- Half of a cover round the fork that carries a robot's hand. Two equal halves, one turned round, meet at y = 0.
- Datum: wrist centre; the hand swings about y, and z points up the forearm.
- Fork cheeks: outer faces at y = ±39, 6 mm thick, round with a 24 mm radius about the centre, narrowing to 28 mm at z = −72.5. They may be tapped.
- The fork's base joins them from z = −72.5 to −62. The palm starts below it.
- The wrist's mechanism moves between the cheeks, out to y = ±32, above z = −59.
- A 3 mm lead runs down outside one cheek, up to y = 43.3, between z = 3 and −38.
- The hand swings 50° one way (toward −x) and 26° the other, between forearm walls at x = −46.5 and 48.
- It also tilts 60° both ways about x, between forearm plates at x = −40 to −33 and 38 to 46, and under a frame at z = 47 with an opening from x = −19 to 25 and y = ±24.
- No load but knocks; 200 a year, painted.

One shape serves both sides and both hands, so 200 equal pieces a year are printed in PA12 and painted.

Each half is a shell with 2 mm walls. Where the lead runs, its inside lies at y = 44 to 45, which leaves the lead its room. The middle is cut away within y = ±32.5 above z = −59, for the wrist's mechanism. Below that the wall runs on round the fork's base, and the halves meet there with a 0.4 mm seam. The bottom is open toward the palm.

Above the centre the outline stays within about 31 mm of the swing axis, so that part keeps about the same distance from the forearm's walls as the hand swings.

Full tilt and full swing don't go together, though: with the hand tilted 60° and swung 50° toward −x, the cover's side runs through all 7 mm of the forearm plate there. A slimmer cover wouldn't cure that, as the fork's bare cheek already cuts about 0.8 mm into the plate. So the designer of the wrist's controls is asked to hold the tilt within 5° whenever the swing passes 10° toward −x, and within 10° at any swing toward +x. That leaves the full tilt only from the middle to 10° toward −x. The cover is drawn to suit this limit, and the wrist mustn't be driven without it. At 60° of tilt, a swing of 10° toward +x already puts the cover's top about 0.5 mm into the frame at z = 47.

Four M2.5 × 8 screws go into the cheek, two above the centre and two below. They clamp on bosses that reach in to the cheek's face, with 3 mm under recessed heads, so the thin wall isn't bent.

The model, in CadQuery:

```python
"""Wrist cover. The half at +Y; the other is the same, turned round."""

import math
import cadquery as cq

SEAM = 0.4
WRIST_ROWS = [(-72, -27, 27, -42, 42, 5.5), (-56, -29, 29, -44.5, 44.5, 5.5), (-40, -31, 31, -47, 47, 6), (-32, -31, 31, -47, 47, 6), (0, -30, 30, -46, 46, 6), (16, -26, 26, -45, 45, 6), (26, -17, 17, -44, 44, 6), (31, -5, 5, -42, 42, 6)]


def section(z, x0, x1, y0, y1, fullness):
    """One closed, smooth outline across Z."""
    points = []
    for k in range(24):
        c, s = math.cos(math.radians(15 * k + 7.5)), math.sin(math.radians(15 * k + 7.5))
        c, s = (math.copysign(abs(v) ** (2 / fullness) ** 0.35, v) for v in (c, s))
        reach = (abs(c) ** fullness + abs(s) ** fullness) ** (-1 / fullness)
        points.append(((x0 + x1 + (x1 - x0) * c * reach) / 2, (y0 + y1 + (y1 - y0) * s * reach) / 2, z))
    return ring(points)


def ring(points):
    edge = cq.Edge.makeSpline([cq.Vector(*p) for p in points], periodic=True, parameters=list(range(len(points) + 1)))
    return cq.Wire.assembleEdges([edge])


def even(rows, count):
    """Rows at even steps, on curves that pass through the given ones and never overshoot them."""
    steps = [math.hypot(b[0] - a[0], max(abs(v - u) for u, v in zip(a[1:5], b[1:5]))) for a, b in zip(rows, rows[1:])]
    rates = [[(v - u) / h for u, v in zip(a, b)] for a, b, h in zip(rows, rows[1:], steps)]
    slopes = [rates[0], *([2 * p * q / (p + q) if p * q > 0 else 0 for p, q in zip(a, b)] for a, b in zip(rates, rates[1:])), rates[-1]]
    out = []
    for i in range(count):
        s, k = i * sum(steps) / (count - 1), 0
        while k < len(steps) - 1 and s > steps[k]:
            s, k = s - steps[k], k + 1
        t, h = s / steps[k], steps[k]
        out.append([(1 + 2 * t) * (1 - t) ** 2 * a + t * (1 - t) ** 2 * h * p + t * t * (3 - 2 * t) * b + t * t * (t - 1) * h * q for a, b, p, q in zip(rows[k], rows[k + 1], slopes[k], slopes[k + 1])])
    return out


def sculpt(rows, wall=0):
    """A smooth solid through rows; with a wall, the room inside it, which runs out at the bottom."""
    count = min(2 * len(rows) + 2, 22)
    if wall:
        low, high = rows[0][0] - 1, rows[-1][0] - wall
        fine, rows = even(rows, 120), []
        for row in fine:
            near = [r for r in fine if abs(r[0] - row[0]) < wall]
            sides = [(max if way > 0 else min)(r[i] + way * math.sqrt(wall**2 - (r[0] - row[0]) ** 2) for r in near) for i, way in ((1, 1), (2, -1), (3, 1), (4, -1))]
            if row[0] <= high and min(sides[1] - sides[0], sides[3] - sides[2]) > 4:
                rows.append([row[0], *sides, row[5]])
        rows[0][0] = low
    return cq.Workplane(obj=cq.Solid.makeLoft([section(*row) for row in even(rows, count)]))


HAND_OUT = 39

# M2.5 screws: their heads bear at HAND_OUT + GRIP
HOLE, COUNTERBORE, GRIP = 2.9, 5.2, 3
WRIST_COVER_SCREWS = [(side * x, z) for side in (1, -1) for x, z in ((8.5, 18.5), (14, -30))]

# Pillars round the screws, from the face that they clamp out to the wall
bosses = (
    cq.Workplane("XZ", origin=(0, HAND_OUT, 0))
    .pushPoints(WRIST_COVER_SCREWS)
    .circle((COUNTERBORE + 3.6) / 2)
    .extrude(-(70 + GRIP))
)
room = sculpt(WRIST_ROWS, 2).cut(bosses)

opening = cq.Workplane("XY", origin=(0, 0, 0.5)).box(80, 65, 119).edges("|X").fillet(16)
other_half = cq.Workplane("XY", origin=(-40, -60, -99)).box(80, 60 + SEAM / 2, 159, centered=False)

# The holes that the screws pass, with counterbores above the heads' seats
seats = cq.Workplane("XZ", origin=(0, HAND_OUT + GRIP, 0)).pushPoints(WRIST_COVER_SCREWS)
holes = seats.circle(HOLE / 2).extrude(GRIP + 0.01)
counterbores = seats.circle(COUNTERBORE / 2).extrude(-8)

cover = (
    sculpt(WRIST_ROWS)
    .cut(room)
    .cut(opening)
    .cut(other_half)
    .cut(holes)
    .cut(counterbores)
)

result = cover
```
